In a dry scroll vacuum pump the top of each spiral wall runs 0.15 mm from the opposite scroll's floor, and this part closes that gap, sliding on the hard anodised floor without oil in circles of 2.5 mm radius at 3,300 rpm and up to about 70 °C. It lies in a groove milled 1.5 mm wide and 2.35 mm deep, then anodised 25 µm thick, on a foam strip 1.5 mm thick when free, which has to keep pressing it outward as it wears. From the scroll's axis, the groove's centre line starts at (6.25, 1.25) mm and runs anticlockwise in quarter circles that join smoothly, the first of 7.5 mm radius about (−1.25, 1.25) and each next one 2.5 mm larger, ending halfway through the seventeenth; 6,000 are needed a year, two per pump.

The seal rubs dry at 2π × 0.0025 × 55 = 0.86 m/s, so I choose PTFE slideway liner. It is laser cut from sheet, which gives one thickness along the whole spiral.

Groove and gap together are 2.5 mm deep. A seal 1.5 mm thick leaves 1.0 mm for the foam, which is squeezed by a third. The foam can then follow up to 0.5 mm of wear before it goes slack.

The anodised groove is about 1.475 mm wide. A width of 1.35 mm leaves some 0.12 mm, so the foam can push the seal out freely.

The strip is about 690 mm long and grows more than the aluminium. From 20 to 70 °C it gains roughly 690 × 0.00012 × 50 = 4 mm, and some 2 mm more because PTFE changes its crystal form just above 20 °C. It therefore stops 9° before the groove's outer end, which leaves 7.5 mm there. Its ends are round, like the groove's.

CAD program (FreeCAD, mm):

```python
"""Tip seal."""

import math
import FreeCAD as App
import Part
from FreeCAD import Vector

PITCH = 10
FIRST_R, PHASE = PITCH / 2, 270  # radius and start angle of the wall's innermost quarter turn; the seal starts a quarter turn later
SEAL_RUN = (1, 17.4)
SEAL_W = 1.35
SEAL_T = 1.5


def turned(v, angle):
    """The vector turned about Z."""
    return App.Rotation(Vector(0, 0, 1), angle).multVec(v)


def spiral(start, end, side=0, phase=PHASE):
    """Start, middle and end of each arc of the spiral; side moves it outward."""
    arcs = []
    for k in range(int(start), math.ceil(end)):
        centre = turned(Vector(-PITCH / 8, PITCH / 8, 0), phase + 90 * k)
        a, b = max(k, start), min(k + 1, end)
        radius = Vector(FIRST_R + k * PITCH / 4 + side, 0, 0)
        arcs.append([centre + turned(radius, phase + 90 * t) for t in (a, (a + b) / 2, b)])
    return arcs


def band(start, end, width, phase=PHASE):
    """A strip along the spiral, with round ends."""
    outer, inner = spiral(start, end, width / 2, phase), spiral(start, end, -width / 2, phase)
    caps = []
    for a, b in ((outer[-1][2], inner[-1][2]), (inner[0][0], outer[0][0])):
        caps.append([a, (a + b) * 0.5 + turned(a - b, 90) * 0.5, b])
    arcs = outer + [caps[0]] + inner[::-1] + [caps[1]]
    return Part.Face(Part.Wire([Part.Arc(*arc).toShape() for arc in arcs]))


width = SEAL_W
thickness = SEAL_T

seal = band(*SEAL_RUN, width).extrude(Vector(0, 0, thickness))

result = seal
Part.show(result)
```
